The two formed ABS halves of a robot's skirt meet along a seam on each side. Their edges are thin and springy. Design the rib that runs inside each half along each seam, so that the edges meet flush and have something to be cemented by.

Heights from the floor:
- the top face of the hem flange is at 238 mm; the flange is 6 mm thick;
- the underside of the waist ring is at 900 mm; it is 6 mm thick too.

Both are flat ABS plates that can be slotted, and the ribs should locate them. The skirt's outside half width at the seam is 238 mm at height 232, 230 at 415, 209 at 620, 164 at 810 and 127 at 900. Its wall is 2.6 mm. Cables and boards fill the middle, so stay within 25 mm of the wall. Four per robot, 800 a year; no load but handling.

One flat shape can serve at all four places if it is simply turned over, so the rib is routed from 6 mm ABS plate, which bonds well to an ABS skirt. A laser would melt and char so thick an ABS edge, and the fumes are poisonous.

Its outer edge follows the inside of the shell, 0.1 mm clear where they come closest. The edge is cut square and the shell widens toward the seam, so the gap there is 0.5 to 0.6 mm; the filler cement takes up this and the forming scatter. The inner edge runs 14 mm further in. That is wide enough for a glued joint and well inside the allowed room.

Each end has a tenon 8 mm wide and 5.5 mm long. It enters a slot in the 6 mm hem flange or waist ring without standing through, so the ribs place both plates. A 3 mm cutter would leave a radius in the corner between tenon and shoulder, which would hold the rib off the plate, so there it runs on 1.5 mm into the shoulder.

Two 4.1 mm holes, at heights of 400 and 740 mm, take 4 mm pins. The pins line up the front rib with the rear one while the cement sets, so the skirt's edges cannot slip.

The model, in build123d:

```python
"""Seam rib, drawn lying flat: x is the distance from the robot's middle, y the height above the floor. Bonded into a half of the skirt, flush with the seam. Two ribs are pinned and cemented face to face, and their tenons locate hem flange and waist ring."""

import math
from functools import cache
from build123d import *

RING = 6
BASE_TOP = 232
SHELL_DRAFT, WAIST_Z, CEMENT = 3, 900, 0.15
SKIRT_SEAM, SKIRT_WALL = 10, 2.6
SKIRT = [(BASE_TOP, 238, -208, 236, 2.6, 2.0), (310, 235, -208, 228, 2.6, 2.0), (415, 230, -207, 212, 2.7, 2.0), (520, 221, -203, 190, 2.8, 2.0),
         (620, 209, -194, 166, 2.8, 2.0), (720, 189, -176, 140, 2.8, 2.0), (810, 164, -148, 114, 2.7, 2.1), (865, 138, -130, 93, 2.5, 2.2),
         (WAIST_Z, 127, -122, 84, 2.4, 2.3)]
SEAM_RIB_W, SEAM_TENON, SEAM_PINS, SEAM_PIN = 14, 8, (400, 740), (4, 10)  # each half has a rib along both seams


def blend(rows, along):
    """The row at a fraction along a table, on curves that pass through its rows and never overshoot them."""
    steps = [math.hypot(b[0] - a[0], max(abs(v - u) for u, v in zip(a[1:4], b[1:4]))) for a, b in zip(rows, rows[1:])]
    rates = [[(v - u) / h for u, v in zip(a, b)] for a, b, h in zip(rows, rows[1:], steps)]
    slopes = [rates[0], *([2 * p * q / (p + q) if p * q > 0 else 0 for p, q in zip(a, b)] for a, b in zip(rates, rates[1:])), rates[-1]]
    s, k = along * sum(steps), 0
    while k < len(steps) - 1 and s > steps[k]:
        s, k = s - steps[k], k + 1
    t, h = s / steps[k], steps[k]
    if not 0 <= t <= 1:
        return [a + rate * s for a, rate in zip(rows[k], rates[k])]
    return [(1 + 2 * t) * (1 - t) ** 2 * a + t * (1 - t) ** 2 * h * p + t * t * (3 - 2 * t) * b + t * t * (t - 1) * h * q
            for a, b, p, q in zip(rows[k], rows[k + 1], slopes[k], slopes[k + 1])]


def fraction_at(rows, z):
    low, high = -0.1, 1.1
    for _ in range(30):
        middle = (low + high) / 2
        low, high = (middle, high) if blend(rows, middle)[0] < z else (low, middle)
    return low


def skin_point(shell, side, along, turn, inset=0.0, level=False):
    """A point of the front (side -1) or back (1) of a shell, inset under its surface; turn runs from 0 at the left seam to 180 at the right."""
    rows, seam, _ = shell

    def on_surface(along, turn):
        z, half, front, back, n_front, n_back = blend(rows, along)
        depth, n = (back - seam, n_back) if side > 0 else (seam - front, n_front)
        c, s = math.cos(math.radians(turn)), math.sin(math.radians(turn))
        r = (abs(c) ** n + max(s, 0) ** n) ** (-1 / n)
        return Vector((half - depth * r * s * math.tan(math.radians(SHELL_DRAFT))) * r * c, seam + side * depth * r * s, z)

    across = on_surface(along, turn + 0.1) - on_surface(along, turn - 0.1)
    upward = on_surface(along + 0.001, turn) - on_surface(along - 0.001, turn)
    out = across.cross(upward).normalized() * side
    if level:
        out = Vector(out.X, out.Y) / (1 - out.Z ** 2)
    return on_surface(along, turn) - out * inset


def half_body(shell, side, inset=0.0, wall=0.0, past=6):
    """Half of a shell, inset under its surface: solid, or a skin of that wall. It runs past the seam and both ends, to be trimmed."""
    rows, _, sections = shell
    turns = [-past + (180 + 2 * past) * k / 26 for k in range(27)]
    start, end = fraction_at(rows, rows[0][0] - past), fraction_at(rows, rows[-1][0] + past)

    def curve(k, depth):
        along = start + (end - start) * k / sections
        points = [skin_point(shell, side, along, turn, depth, level=k in (0, sections)) for turn in turns]
        return Edge.make_spline(points, parameters=turns)

    wires = []
    for k in range(sections + 1):
        outer = curve(k, inset)
        if wall:
            inner = curve(k, inset + wall)
            wires.append(Wire([outer, Edge.make_line(outer @ 1, inner @ 1), inner, Edge.make_line(inner @ 0, outer @ 0)]))
        else:
            wires.append(Wire([outer, Edge.make_line(outer @ 1, outer @ 0)]))
    return Solid.make_loft(wires)


SKIRT_SHELL = (SKIRT, SKIRT_SEAM, 32)


@cache
def skirt_body(side, inset=0.0, wall=0.0):
    return half_body(SKIRT_SHELL, side, inset, wall)


def holes(places, diameter):
    """Round holes in the open sketch."""
    with Locations(*places):
        Circle(diameter / 2, mode=Mode.SUBTRACT)


LEFT = (1, 0, 0)


def seam_edge(z):
    """How far out a rib may reach at height z: to the skirt's inside, a rib's thickness behind the seam."""
    hits = skirt_body(1, 0, SKIRT_WALL).find_intersection_points(Axis((0, SKIRT_SEAM + CEMENT / 2 + RING, z), LEFT))
    return min(abs(point.X) for point, _ in hits) - 0.1


SEAM_PIN_PLACES = [(seam_edge(z) - SEAM_RIB_W / 2, z) for z in SEAM_PINS]

foot, tenon = BASE_TOP + RING, RING - 0.5
edge = [Vector(seam_edge(z), z) for z in (foot + (WAIST_Z - CEMENT / 2 - foot) * k / 64 for k in range(65))]
inner = [p - Vector(SEAM_RIB_W, 0) for p in edge]
with BuildPart() as rib:
    with BuildSketch():
        with BuildLine():
            Spline(edge)
            Spline(inner)
            for k, way in ((0, -tenon), (-1, tenon)):
                Polyline(edge[k], *(inner[k] + Vector(step) for step in ((SEAM_TENON, 0), (SEAM_TENON, way), (0, way), (0, 0))))
        make_face()
        holes(SEAM_PIN_PLACES, SEAM_PIN[0] + 0.1)
    extrude(amount=RING)

result = rib.part
```
